- Fixes an immersion heater to the front of a fryer's plastic control head, and earths it.
- Datum: the middle of an opening, 30 × 17 mm, in the head's front face. M3 screws pass through that face at x ±24.
- Heater: two 6.7 mm stainless tubes pass through at x ±9. They run level, while the head's front face leans back 2.5°, so they cross this part 2.5° off square. It weighs 210 g, centred about 120 mm in front, and must be joined tightly to this part.
- Two sensors, 5 mm thick on 1 mm capillaries, are threaded out from the head one after the other. The hole is then closed by a grommet with a 9 mm flange, for a 7 mm hole.
- An earth terminal, 6 mm across on an M3 screw, sits behind the part, inside the opening.
- The lid is lowered from above, close in front; it must not catch the capillaries.
- Hot oil vapour, 230 V behind.
- 200,000 a year.

Welding to stainless tubes and carrying the earth both call for metal, so this is a stamping in 304, 1.21 mm thick.

The plate is 60 mm wide, reaches 11 mm below the centre and covers the opening's lower edge by 2.5 mm. The heater's weight tips it forward with 2.1 N × 120 mm = 250 N mm. The lower edge bears on the head 11 mm under the screws, so each screw pulls with about 11 N.

Each tube passes through a drawn collar, 2 mm high with a 6.95 mm bore. Its thin rim suits a weld all round, and the collar holds the tube over more than the sheet's thickness. But the tubes pass at a slant of 2.5°, and through 3.21 mm of sheet and collar that takes a bore of 6.7 / cos 2.5° + 3.21 × tan 2.5° = 6.85 mm. A bore of 6.8 mm would do for tubes that pass squarely, but is 0.05 mm too tight for these; 6.95 mm leaves them 0.1 mm of play. The collars point inwards and clear the opening's ends by 1.9 mm.

Between the tubes there is room for two holes, one above the other: 7 mm for the grommet, which lets a sensor pass beside a capillary, and 3.2 mm for the earth screw. Above them the sheet folds forward as a hood, 26 mm wide and 14 mm deep, over the capillaries.

The model, in CadQuery:

```python
"""Element plate. Carries the element, welded into two drawn collars; its hood guards the capillaries."""

import cadquery as cq

THICK = 1.21
CLEAR = 3.2
SIDES = (-1, 1)
TUBE = 6.7
TUBE_X = 9
FLANGE_W = 60
FLANGE_H = 22
FLANGE_SCREW = 24

EARTH_AT = (0, -4.5)
CAPILLARY_AT = (0, 3.8)
GROMMET_D = 7
COLLAR_BORE, COLLAR_H, COLLARS = TUBE + 0.25, 2, [(s * TUBE_X, 0) for s in SIDES]  # the tubes pass 2.5 degrees off square

top = FLANGE_H / 2 + 2
hood_y = top - 1.5 + THICK / 2  # outer face of the hood

plate = (
    cq.Workplane("XY")
    .center(0, -1)
    .rect(FLANGE_W, FLANGE_H - 2)
    .extrude(THICK)
    .edges("|Z")
    .fillet(2)
)

# The section of bent sheet, with inner radius THICK
hood = (
    cq.Workplane("YZ")
    .moveTo(0, 0)
    .lineTo(hood_y - 2 * THICK, 0)
    .tangentArcPoint((2 * THICK, 2 * THICK), relative=True)
    .lineTo(hood_y, 14)
    .lineTo(hood_y - THICK, 14)
    .lineTo(hood_y - THICK, 2 * THICK)
    .tangentArcPoint((-THICK, -THICK), relative=True)
    .lineTo(0, THICK)
    .close()
    .extrude(26 / 2, both=True)
)

collars = (
    cq.Workplane("XY")
    .pushPoints(COLLARS)
    .circle((COLLAR_BORE + THICK) / 2)
    .extrude(-COLLAR_H)
)

holes = (
    cq.Workplane("XY", origin=(0, 0, -COLLAR_H))
    .pushPoints(COLLARS)
    .circle(COLLAR_BORE / 2)
    .pushPoints([CAPILLARY_AT])
    .circle(GROMMET_D / 2)
    .pushPoints([(s * FLANGE_SCREW, 0) for s in SIDES] + [EARTH_AT])
    .circle(CLEAR / 2)
    .extrude(COLLAR_H + 2)
)

result = plate.union(hood).union(collars).cut(holes)
```
